This plate closes the top of a crop spraying drone's 352 mm square centre box and ties its four arm brackets together; at full thrust each bracket presses it inwards with 920 N. From the centre, x to the tail, M4 bracket screws lie 190 and 202 mm out on each diagonal, 20.5 mm to either side. Between them stand 26 mm wide latch ears and a spring reaching in to 189 mm; the latch's tail, reaching in to 182 mm, must land on the plate. The arms begin at 227 mm. M3 posts stand at (±61, ±98), (138, ±48), (0 and ±70, ±169.5) and (−169.5, ±31), 16 mm leg posts, which carry each leg's moment up to the plate, pass at (±61, ±155), and a grommet for a 16 mm hole sits at (138, 0). Two batteries, together 193 x 156 mm, drop through the middle inside 1.5 mm rubber edging, with 20 x 42 mm plugs at (−128, ±23). Pesticide splashes it; 300 a year, price before weight.

The load lies in the plane of the plate, so thin sheet will do if it is held against buckling. I use 1.5 mm 6061-T6, laser-cut and anodised; carbon sheet would be lighter but dearer. Every M3 post gets a clearance hole, so that it can tie the sheet down between the brackets.

The battery well is 197 x 160 mm: the packs, the rubber edging and 0.5 mm of play all round. A 100 mm wide notch runs forward to x = −143 and passes the plugs. It leaves a 34 mm strip across the nose.

The latch notches are 27.4 mm wide and start 187 mm from the centre. That clears the ears and the spring, and leaves just over 4 mm of plate for the latch's tail to land on. The corners are cut 226.5 mm out, half a millimetre short of the arms. The leg posts get 16.2 mm holes, close enough to take their sideways push.

CAD program (CadQuery, mm):

```python
"""Deck."""

import math
import cadquery as cq

SIDES = (-1, 1)
CLEAR = {3: 3.4, 4: 4.5, 5: 5.5, 6: 6.6}  # clearance holes, ISO 273 medium


def sin(degrees):
    return math.sin(math.radians(degrees))


def cos(degrees):
    return math.cos(math.radians(degrees))


def corners(x, y):
    return [(a * x, b * y) for a in SIDES for b in SIDES]


BOX_HALF = 176  # to the outside of the walls
PLATE_T = 1.5
WALL_T = 1.5
DECK_HALF = 177
HATCH, WELL_CORNER = (143, 50), 7  # reach and half width of the deck's notch for the battery plugs
TRIM_T = 1.5
PACK_PLAY = 0.5
LATCH_NOTCH = (187, 27.4)  # where it begins, and its width
CANOPY_POSTS = corners(61, 98)
WALL_POST = 10  # square
WALL_POST_X = 70  # beside the leg posts, to lead the legs' load into the walls
WALL_POSTS = [(k * WALL_POST_X, s * (BOX_HALF - WALL_T - WALL_POST / 2)) for k in (0, -1, 1) for s in SIDES]
FRONT_POST_Y = 31  # two posts carry the fuse's socket and tie the deck's nose to the floor
FRONT_POSTS = [(WALL_T + WALL_POST / 2 - BOX_HALF, s * FRONT_POST_Y) for s in SIDES]
LEG_POST_HOLE = 16.2
ARM_ANGLES = (45, 135, 225, 315)
FACE_R = 227
BRACKET_SCREWS = [(x, s * 20.5) for x in (-37, -25) for s in SIDES]
LEG_X = 61
LEG_Y = 155
PACK = (193, 77, 66)
PACK_Y = 39.5
MAST_X = 138
MAST_Y = 48
MAST_POSTS = [(MAST_X, s * MAST_Y) for s in SIDES]
DECK_GROMMET = (12, 16, 21, 2)  # bore, hole, flange, its thickness; it passes the satellite receiver's plug


def both_sides(half):
    """Half an outline, closed by its mirror image in y."""
    return half + [(x, -y) for x, y in reversed(half)]


def on_arms(points):
    """Points given along one arm, on all four."""
    return [(x * cos(a) - y * sin(a), x * sin(a) + y * cos(a)) for a in ARM_ANGLES for x, y in points]


PLATE_SCREWS = on_arms([(FACE_R + x, y) for x, y in BRACKET_SCREWS])
STRAP_Y = PACK_Y + PACK[1] / 2


def deck_opening():
    """The well for the packs, with the notch for their plugs."""
    room = TRIM_T + PACK_PLAY
    x, y = PACK[0] / 2 + room, STRAP_Y + room
    reach, half = HATCH
    return (
        cq.Workplane("XY")
        .polyline(both_sides([(x, y), (-x, y), (-x, half), (-reach, half)]))
        .close()
        .extrude(PLATE_T)
        .edges("|Z")
        .fillet(WELL_CORNER)
    )


latch_notch = (
    cq.Workplane("XY")
    .box(60, LATCH_NOTCH[1], PLATE_T, centered=(False, True, False))
    .edges("|Z")
    .fillet(4)
    .translate((LATCH_NOTCH[0], 0, 0))
)

arm_faces = (
    cq.Workplane("XY")
    .rect(2 * FACE_R - 1, 2 * FACE_R - 1)
    .extrude(PLATE_T)
    .rotate((0, 0, 0), (0, 0, 1), 45)
)

deck = (
    cq.Workplane("XY")
    .rect(2 * DECK_HALF, 2 * DECK_HALF)
    .extrude(PLATE_T)
    .intersect(arm_faces)
    .cut(deck_opening())
)
for angle in ARM_ANGLES:
    deck = deck.cut(latch_notch.rotate((0, 0, 0), (0, 0, 1), angle))

for places, diameter in (
    ([(MAST_X, 0)], DECK_GROMMET[1]),
    (corners(LEG_X, LEG_Y), LEG_POST_HOLE),
    (PLATE_SCREWS, CLEAR[4]),
    (CANOPY_POSTS + MAST_POSTS + WALL_POSTS + FRONT_POSTS, CLEAR[3]),
):
    deck = deck.faces(">Z").workplane(origin=(0, 0, 0)).pushPoints(places).hole(diameter)

result = deck
```
